We need a rear cover that keeps water (IP67) off a servo motor's encoder. It has to come off for service.

Datum: motor axis and the joint face on the bracket. The bracket offers a spigot of 55.4 mm, 3 mm long, with a 1.5 mm O-ring on a 53.4 mm groove floor, and M3 threads 6.5 mm deep at (16.2, 26.7), seen from behind with x to the right, and its quarter turns. Board and wires inside fill a 45 mm circle up to 14.7 mm behind the joint.

On the flat top, 30 mm above the axis, sits a lead outlet turned 53° to the axis. It needs a wire slot of 3.4 x 6.6 mm, 10.8 mm to the left and 8.7 mm back, and two 2.2 mm thread-forming screws, at 4.4 and 15.8 mm to that side and 5.0 and 13.4 mm back, each 4.6 mm deep.

Keep within the 60 mm square and 20 mm of length. 100,000 a year.

The cover carries no load but has a seal bore, a seat and screw holes, so I mould it in glass-filled PBT; one slide forms the outlet's seat, slot and holes.

The bore is 55.6 mm. Over the 53.4 mm groove floor that leaves 1.1 mm for the 1.5 mm cord, a squeeze of 0.4. The ring stands 56.4 mm wide on its groove floor. A 0.3 mm chamfer would open the bore's mouth to only 56.2, and the edge could nick the ring and let water in, so the chamfer is 0.6 mm, which opens the mouth to 56.8. The inside is 15.5 mm deep, which clears the wires by 0.8, and a 2 mm roof makes the cover 17.5 mm long.

Screws through the full length would be long and press on tall plastic posts. I scoop the corners out down to 7.6 mm, so M3 x 12 button heads reach 4.4 mm into the bracket and stay inside the square. Unused corners are cored out.

The wall is too thin for the outlet's inner screw, so a 4.6 mm rib stands under it. The O-ring grips when the screws are out: a shallow slot at the joint, on the left and on the right, takes a screwdriver.

The model, in FreeCAD:

```python
"""Encoder cover. Closes the rear end; it centres on the bracket's spigot and O-ring."""

import math
import FreeCAD as App
import Part
from FreeCAD import Vector

FLANGE = 60
COVER_AT = 57
BODY_LENGTH = 74.5
COVER_L = BODY_LENGTH - COVER_AT
RELIEF, RELIEF_R, EDGE_CHAMFER, SEAM = 19.3, 5.5, 0.6, 0.3
SCREW_ALONG, SCREW_OUT = 16.2, 26.7  # body screws lie on one side of each corner, cover screws on the other
MOULD_DRAFT = 0.7
LEAD_IN = 0.6  # opens the bore's mouth to 56.8, for the O-ring stands 56.4 wide on its groove floor
CLEARANCE = {2: 2.4, 3: 3.4}
COVER_WALL, COVER_BORE, COVER_SEAT_L, COVER_SCREW_AT = 2, 55.6, 3.1, 7.6
SCOOP_AT, SCOOP_R = (12.2, 23.2), 5
PRY_SLOT_L, PRY_SLOT_W, PRY_SLOT_DEPTH = 27, 1.8, 0.8
RIB_W, RIB_FOOT, CORED_D = 4.6, 23.6, 3.4
OUTLET_AT = (10.1, 66.2)
OUTLET_ANGLE = 53
OUTLET_R = 5.2
OUTLET_L = 11
OUTLET_EAR_AT = (6.8, -2)
OUTLET_EAR_D = 6
WIRE_SLOT_AT, WIRE_SLOT_W, WIRE_SLOT_L, WIRE_SLOT_DEPTH = -0.9, 3.4, 6.6, 7  # passes the lead's crimp housing
TAPPING_PILOT, TAPPING_DEPTH = 1.9, 5.3


def polar(radius, angle):
    return radius * math.cos(math.radians(angle)), radius * math.sin(math.radians(angle))


def turned(point, angle):
    """A point of the plane, turned about the origin."""
    c, s = polar(1, angle)
    return point[0] * c - point[1] * s, point[0] * s + point[1] * c


def slope(length, angle):
    return length * math.tan(math.radians(angle))


QUARTERS = (0, 90, 180, 270)
BODY_SCREWS = [turned((-SCREW_ALONG, SCREW_OUT), a) for a in QUARTERS]
COVER_SCREWS = [turned((SCREW_ALONG, SCREW_OUT), a) for a in QUARTERS]
OUTLET_EARS = [turned(OUTLET_EAR_AT, a) for a in (180, 0)]


def on_cover(point):
    """The placement on the cover's top face, looking out and turned with the outlet, at a point of the outlet's base."""
    x, y = turned(point, OUTLET_ANGLE)
    facing = App.Rotation(Vector(-1, 0, 0), Vector(0, 0, 1), Vector(0, 1, 0), "ZXY")
    return App.Placement(
        Vector(-OUTLET_AT[0] - x, FLANGE / 2, OUTLET_AT[1] + y - COVER_AT),
        facing * App.Rotation(Vector(0, 0, 1), OUTLET_ANGLE))


def rounded_rectangle(width, length, radius, z):
    """A wire centred on the Z axis."""
    x, y = width / 2 - radius, length / 2 - radius
    arcs = [
        Part.makeCircle(radius, Vector(cx, cy, z), Vector(0, 0, 1), a, a + 90)
        for (cx, cy), a in zip([(x, y), (-x, y), (-x, -y), (x, -y)], QUARTERS)]
    edges = []
    for k, arc in enumerate(arcs):
        edges.append(Part.makeLine(arcs[k - 1].Vertexes[-1].Point, arc.Vertexes[0].Point))
        edges.append(arc)
    return Part.Wire(edges)


def drafted_block(width, length, radius, height, draft):
    """A rounded block from z = 0 to the height; a positive draft narrows it on the way."""
    grown = -slope(abs(height), draft)
    return Part.makeLoft([
        rounded_rectangle(width, length, radius, 0),
        rounded_rectangle(width + 2 * grown, length + 2 * grown, radius + grown, height)], True, True)


def body_outline(z, inset=0, corner=EDGE_CHAMFER):
    """The square with relieved corners that brackets, frame and cover share."""
    half, side = FLANGE / 2 - inset, RELIEF - inset
    centre = RELIEF + RELIEF_R
    middle = centre - (RELIEF_R + inset) * math.sqrt(0.5)
    points = [
        (half, corner - side), (half, side - corner), (half - corner, side), (centre, side),
        (middle, middle),
        (side, centre), (side, half - corner), (side - corner, half)]
    edges = []
    for a in QUARTERS:
        p = [Vector(*turned(point, a), z) for point in points]
        edges += Part.makePolygon(p[:4]).Edges
        edges.append(Part.Arc(p[3], p[4], p[5]).toShape())
        edges += Part.makePolygon(p[5:]).Edges
    return Part.Wire(edges)


def drafted_outline(z, inset):
    """The body outline moved in evenly, its corner chamfers too."""
    return body_outline(z, inset, EDGE_CHAMFER - inset * (2 - math.sqrt(2)))


def cover_notches(z, draft, grown=0):
    """The four scoops behind the cover screws, open to both outer faces."""
    size = FLANGE / 4 + 2 * grown
    notch = drafted_block(size, size, SCOOP_R + grown, COVER_L, -draft)
    notch = notch.translated(Vector(SCOOP_AT[0] + FLANGE / 8, SCOOP_AT[1] + FLANGE / 8, z))
    return [notch.rotated(Vector(0, 0, 0), Vector(0, 0, 1), a) for a in QUARTERS]


def cover_room():
    """The inside of the cover: a round seat, then a drafted room that steps round the screws"""
    roof, left_ear = COVER_L - COVER_WALL, on_cover(OUTLET_EARS[0]).Base
    points = [
        (0, 0), (COVER_BORE / 2 + LEAD_IN, 0), (COVER_BORE / 2, LEAD_IN), (COVER_BORE / 2, COVER_SEAT_L),
        (COVER_BORE / 2 - slope(roof - COVER_SEAT_L, 1), roof), (0, roof), (0, 0)]
    section = Part.Face(Part.makePolygon([Vector(r, 0, z) for r, z in points]))
    room = section.revolve(Vector(0, 0, 0), Vector(0, 0, 1), 360)
    room = room.makeFillet(0.8, [e for e in room.Edges if e.isClosed() and abs(e.CenterOfMass.z - roof) < 0.01])
    room = room.cut(cover_notches(COVER_SCREW_AT - COVER_WALL, 1, COVER_WALL - 0.3))
    rib = drafted_block(RIB_W, 8, 1, COVER_L, -MOULD_DRAFT)  # rib for the outlet's inner screw
    return room.cut(rib.translated(Vector(left_ear.x, RIB_FOOT + 4, COVER_SEAT_L)))


def wire_slot():
    slot = drafted_block(WIRE_SLOT_W, WIRE_SLOT_L, 0.5, -WIRE_SLOT_DEPTH, MOULD_DRAFT)
    return slot.transformed(on_cover((0, WIRE_SLOT_AT)).toMatrix())


# the drafted body, with its top edge chamfered
cover = Part.makeLoft([
    drafted_outline(SEAM, 0),
    drafted_outline(COVER_L - SEAM, slope(COVER_L - 2 * SEAM, MOULD_DRAFT)),
    drafted_outline(COVER_L, slope(COVER_L - SEAM, MOULD_DRAFT) + SEAM)], True, True)
cover = cover.fuse(Part.Face(body_outline(0, SEAM)).extrude(Vector(0, 0, SEAM))).removeSplitter()
cover = cover.cut(cover_notches(COVER_SCREW_AT, MOULD_DRAFT))

# level seat of the outlet
seat = [Part.makeBox(2 * OUTLET_R, OUTLET_L, 1, Vector(-OUTLET_R, -OUTLET_L / 2, -1)).transformed(on_cover((0, 0)).toMatrix())]
for ear in OUTLET_EARS:
    pad = Part.makeCylinder(OUTLET_EAR_D / 2 - 0.5, 1, Vector(0, 0, -1))
    seat.append(pad.transformed(on_cover(ear).toMatrix()))
cover = cover.fuse(seat[0].multiFuse(seat[1:]).removeSplitter()).removeSplitter()

for x in (FLANGE / 2, -FLANGE / 2):
    cover = cover.cut(Part.makeBox(
        2 * PRY_SLOT_DEPTH, PRY_SLOT_L, PRY_SLOT_W, Vector(x - PRY_SLOT_DEPTH, -PRY_SLOT_L / 2, 0)))
cover = cover.cut(cover_room())

holes = []
for x, y in COVER_SCREWS:
    holes.append(Part.makeCone(CLEARANCE[3] / 2 + 0.12, CLEARANCE[3] / 2, COVER_SCREW_AT, Vector(x, y, 0)))
for k, (x, y) in enumerate(BODY_SCREWS):  # the other corners are cored out, the first only up to the wire slot
    holes.append(Part.makeCone(CORED_D / 2, CORED_D / 2 - 0.2, COVER_L - COVER_WALL if k else 5, Vector(x, y, 0)))
for ear in OUTLET_EARS:
    pilot = Part.makeCylinder(TAPPING_PILOT / 2, TAPPING_DEPTH, Vector(0, 0, -TAPPING_DEPTH))
    holes.append(pilot.transformed(on_cover(ear).toMatrix()))
cover = cover.cut(holes)
cover = cover.cut(wire_slot())

result = cover.removeSplitter()
Part.show(result)
```
